A depth camera, 90 mm wide, 25 mm high and 25 mm deep, 75 g, looks out through a window in a vehicle's front cover and needs a firm seat. The datum is the line between two 4.5 mm holes, 72 mm apart, in a 3 mm aluminium floor, reached only from underneath. The camera's back must stand 21 mm ahead of that line with its middle 32 mm above the floor's top; it has two M3 threads in its back, 45 mm apart. A computer's plugs begin 26 mm behind the line. The vehicle shakes on floor joints, and 300 are built a year.

The camera's aim depends on this piece, so it should be stiff and simple. It is an angle of 4 mm S235, laser-cut, bent once and zinc-plated.

The foot is 30 mm long and reaches 9 mm behind the screw line, which leaves 17 mm to the computer's plugs. Its two holes are tapped M4. Nobody can hold a nut above the floor once the cover's electronics are in, and 4 mm of steel gives nearly six turns of thread for screws from below.

The upright is 42 mm high and as wide as the camera, 90 mm. Two 3.4 mm holes, 32 mm above the floor and 45 mm apart, take the M3 screws from behind. The camera's back lies flat on the front face, which sets its direction without adjustment. At 75 g the load is slight; the thickness is there for the threads and for stiffness.

The model, in build123d:

```python
"""Depth bracket, drawn where it sits in the vehicle: x points ahead from the vehicle's middle, z up from the ground.
The line between the floor's two holes lies at x = 350, z = 243, on the floor's top."""

from build123d import *

CAP_FOOT = 240
EYE_Z = 275
FLOOR_T = 3
FLOOR_TOP = CAP_FOOT + FLOOR_T
DEPTH_CAMERA_X = 371
DEPTH_BRACKET_T = 4
DEPTH_PITCH = 72
CLEAR = {3: 3.4, 4: 4.5, 5: 5.5, 6: 6.6, 8: 9, 12: 13.5}
UP = Rot(0, 0, 0)
AFT = Rot(90, -90, 0)
BOTH = (1, -1)
HEAD = (Align.CENTER, Align.CENTER, Align.MAX)


def at(x, y, z, way=UP):
    return Pos(x, y, z) * way


def grid(long, wide, z=0, way=UP):
    """The corners of a rectangle about the origin; two places if it has no length or no width."""
    return [at(x, y, z, way) for x in sorted({-long / 2, long / 2}) for y in sorted({-wide / 2, wide / 2})]


def each(frames, places):
    return [frame * place for frame in frames for place in places]


def sunk(places, depth):
    return [place * Pos(0, 0, -depth) for place in places]


DEPTH_FEET = each([Pos(DEPTH_CAMERA_X - 21, 0, FLOOR_TOP)], grid(0, DEPTH_PITCH))
DEPTH_SCREWS = [at(DEPTH_CAMERA_X - DEPTH_BRACKET_T, side * 22.5, EYE_Z, AFT) for side in BOTH]


def holes(places, d, depth):
    with Locations(*[place * Pos(0, 0, 0.5) for place in places]):
        Cylinder(d / 2, depth + 0.5, align=HEAD, mode=Mode.SUBTRACT)


def outline(corners, plane=Plane.XY):
    """A sketch through corners (u, v) or (u, v, radius)."""
    with BuildSketch(plane) as sketch:
        with BuildLine():
            Polyline(*[corner[:2] for corner in corners], close=True)
        make_face()
        for u, v, r in (corner for corner in corners if len(corner) == 3):
            fillet(sketch.vertices().sort_by_distance((u, v, 0))[0], r)
    return sketch.sketch


def plate(corners, thick, plane=Plane.XY, mode=Mode.ADD):
    extrude(outline(corners, plane), amount=thick, dir=plane.z_dir, mode=mode)


def bent(line, thick, plane, long, r=None):
    """Sheet that lies to the left of a line of corners, bent at an inside radius r or of one thickness, extruded from the plane."""
    r = r or thick
    points = [Vector(*corner) for corner in line]
    ways = [(b - a).normalized() for a, b in zip(points, points[1:])]
    near, far = [], []
    for point, before, after in zip(points, ways[:1] + ways, ways + ways[-1:]):
        across = Vector(0, 0, 1).cross(before + after) * (thick / (1 + before.dot(after)))
        turn = before.cross(after).Z
        radii = [(), ()] if abs(turn) < 1e-6 else [(r + thick,), (r,)][::1 if turn > 0 else -1]
        near.append((point.X, point.Y, *radii[0]))
        far.append((point.X + across.X, point.Y + across.Y, *radii[1]))
    plate(near + far[::-1], long, plane)


x = DEPTH_CAMERA_X
with BuildPart() as bracket:
    bent([(x - 30, FLOOR_TOP), (x, FLOOR_TOP), (x, EYE_Z + 10)], DEPTH_BRACKET_T, Plane.XZ.offset(-45), 90)
    holes(sunk(DEPTH_FEET, -DEPTH_BRACKET_T), 4, DEPTH_BRACKET_T)
    holes(DEPTH_SCREWS, CLEAR[3], DEPTH_BRACKET_T)

result = bracket.part
```
